Cover for the display area of an oven's control fascia. It keeps drips and wiping alcohol out of the openings for the displays and lamps, which must stay readable.

The fascia has a recess for it, 80 x 76 at the mouth, 0.4 deep, with sloping sides and 1.5 corner radii. From the recess's centre, x right and y up: display openings of 50.9 x 19.6 at (1.5, 21) and 40.6 x 16.6 at (8, 1.5). Four lamp holes of 3.6 lie at y -13, from x -6.5 in steps of 11.2.

Four rubber keys come through at y -25.5 and stand 1 mm proud. Three are 13 across, at x -8, 10 and 28. The fourth, at x -28, is 17 x 13. They must move freely, and their own rubber seals them. 2,000 a year, fitted by hand as the last step.

A clear PET film with adhesive on its back covers displays and lamps in one piece and stands alcohol. At 0.25 thick it lies below the edge of the 0.4 recess, so a cloth can't catch it and lift it.

The outline is 79 x 75 with 1.5 corners, 0.5 inside the recess's mouth all round. That allows for placing by hand and keeps the film off the sloping sides.

The keys pass through holes 1 mm larger than themselves: three of 14 and a slot of 18 x 14. The film neither rubs on them nor has to stretch when they are pressed. The narrowest strip left is 2.5, between the slot and the left edge. Between the keys there is 4, and about 3.7 of adhesive separates the key holes from the lamp holes.

A rule die cuts outline and holes in one stroke, so they always agree.

The part in CadQuery (millimetres):

```python
"""Overlay. Self-adhesive film that seals displays and lamps; the keys stand through it."""

import cadquery as cq

RIM, SEAM = 5, 0.5
SPLIT_X = 141  # serves only PANEL_X, which cancels out below
PANEL_X = (SPLIT_X + RIM) / 2
OVERLAY = (70, 288.5)  # the recess's centre; this and the keys' places are from the oven's left side and up from the bench
OVERLAY_SIZE = (79, 75)
OVERLAY_R = 1.5
OVERLAY_T = 0.25
KEY_Z, KEY_D, SET_KEY_X, SET_KEY_L = 263, 13, 42, 17
KEY_XS = [62 + 18 * k for k in range(3)]

film = (
    cq.Workplane("XY")
    .box(*OVERLAY_SIZE, OVERLAY_T, centered=(True, True, False))
    .edges("|Z")
    .fillet(OVERLAY_R)
)

key_outlines = (
    cq.Workplane("XY", origin=(PANEL_X - OVERLAY[0], KEY_Z - OVERLAY[1], 0))
    .pushPoints([(SET_KEY_X - PANEL_X, 0)])
    .slot2D(SET_KEY_L + 2 * SEAM, KEY_D + 2 * SEAM)
    .pushPoints([(x - PANEL_X, 0) for x in KEY_XS])
    .circle(KEY_D / 2 + SEAM)
    .extrude(OVERLAY_T)
)

result = film.cut(key_outlines)
```
